A tripod leg opens until this sliding part meets one of three steps on the apex lug. Lifting it lets the leg swing on.

Coordinates: x down the leg from the pivot, z up from the leg's axis, y across.
- Step faces stand at x = 5, 14 mm wide, with 1.5 mm root radii. At the steps, the part's underside rests at z = 5.5, 8 or 11.5; the steps end at z = 8.7, 12.0 and 15.5.
- The socket has a slot 16 mm wide up to x = 12.5, and a notch from x = 10.5 to 22 with its floor at z = 3. The notch's end wall takes the thrust.
- Finger scoops lie outside y = ±11.5 mm.
- A guide pin at x = 17.5 has a 4.9 mm shoulder and an M3 end 4.7 mm long, its first 0.6 mm plain. A spring pulls it down with up to 8 N.
- Thrust: 5.3 kN along x.
- Gloved fingers, grit and rain.
- 6,000 a year.

The thrust should run straight through, so the latch is a solid block from the step at x = 5 to the notch's wall at x = 22.

The nose is 15.6 mm wide, which slides in the 16 mm slot. With its 0.8 mm corners it still covers the 14 mm step. Its lower edge has a 1.5 mm radius to match the roots. At the middle step, the flat contact is 2.5 mm high: 5,300 / (14 × 2.5) = about 150 MPa, under the 240 MPa yield of 6061-T6. At the lowest step it is only 1.7 mm high, and the full thrust there would give 5,300 / (14 × 1.7) = about 223 MPa, still under the yield but with only 7% to spare. Wear of the unhardened edge remains a risk.

Behind the nose it widens to 32 mm. The wings overhang the scoops by 4.5 mm each side for the fingers, and 3.2 mm fillets join them to the nose. The top is gently crowned.

From x = 13 the underside lies 2 mm lower. The block is 7.5 mm high there and takes the blind M3 hole, 6.3 mm deep, with a 3.1 mm entry for the pin's plain neck. The latch is milled and anodised.

The model, in FreeCAD:

```python
"""Angle latch."""

import FreeCAD as App
import Part
from FreeCAD import Vector

M3 = (3, 0.5)
EDGE = 0.3
STOPS = ((22, 5.5), (52, 8), (81, 11.5))
NOSE_Z = STOPS[-1][1]
NOSE_X, NOSE_R = 5, 1.5
EAR_END = 10.5
NOTCH_END = 22
LATCH_W, LATCH_TOP, LATCH_CROWN, LATCH_UNDER, LATCH_STEP = 32, 17, 35, 9.5, 13
NOSE_W, WING_AT, NOSE_FILLET, LATCH_CORNER = 15.6, 11.5, 3.2, 0.8
PIN_X = 17.5
LATCH_HOLE = 6.3
PIN_NECK_D = 3.1
PIN_NECK = 0.6


def prism(points, direction):
    face = Part.Face(Part.makePolygon(points + points[:1]))
    return face.extrude(direction)


def upright_edges(shape):
    return [e for e in shape.Edges if abs(e.tangentAt(e.FirstParameter).z) > 0.999]


def latch_blank():
    """The latch from above: a nose that sinks between the ears, and two wings that stand out of the socket at every setting."""
    half = [(NOSE_X, NOSE_W / 2), (EAR_END, NOSE_W / 2), (WING_AT, LATCH_W / 2), (NOTCH_END, LATCH_W / 2)]
    outline = [(x, -y) for x, y in half] + half[::-1]
    blank = prism([Vector(x, y, LATCH_UNDER) for x, y in outline], Vector(0, 0, LATCH_TOP - LATCH_UNDER))
    corners = [e for e in upright_edges(blank) if abs(e.CenterOfMass.x - EAR_END) > EDGE]
    blank = blank.makeFillet(LATCH_CORNER, corners)
    roots = [e for e in upright_edges(blank) if abs(e.CenterOfMass.x - EAR_END) < EDGE]
    return blank.makeFillet(NOSE_FILLET, roots)


crown = Part.makeCylinder(LATCH_CROWN, 3 * NOTCH_END, Vector(0, 0, -1.5 * NOTCH_END))
crown = crown.rotated(Vector(0, 0, 0), Vector(0, 1, 0), 90)
crown = crown.translated(Vector(0, 0, LATCH_TOP - LATCH_CROWN))

side = prism(
    [Vector(x, -LATCH_W, z) for x, z in [
        (NOSE_X, NOSE_Z),
        (LATCH_STEP, NOSE_Z),
        (LATCH_STEP, 0),
        (NOTCH_END, 0),
        (NOTCH_END, 2 * LATCH_TOP),
        (NOSE_X, 2 * LATCH_TOP),
    ]],
    Vector(0, 2 * LATCH_W, 0),
)
nose = Vector(NOSE_X, 0, NOSE_Z)
nose_edge = min(side.Edges, key=lambda e: e.CenterOfMass.distanceToPoint(nose))
side = side.makeFillet(NOSE_R, [nose_edge])

pin = Vector(PIN_X, 0, LATCH_UNDER)
pin_hole = Part.makeCylinder(M3[0] / 2, LATCH_HOLE, pin)
pin_neck = Part.makeCylinder(PIN_NECK_D / 2, PIN_NECK, pin)

latch = latch_blank().common(crown).common(side).cut(pin_hole).cut(pin_neck)

result = latch
Part.show(result)
```
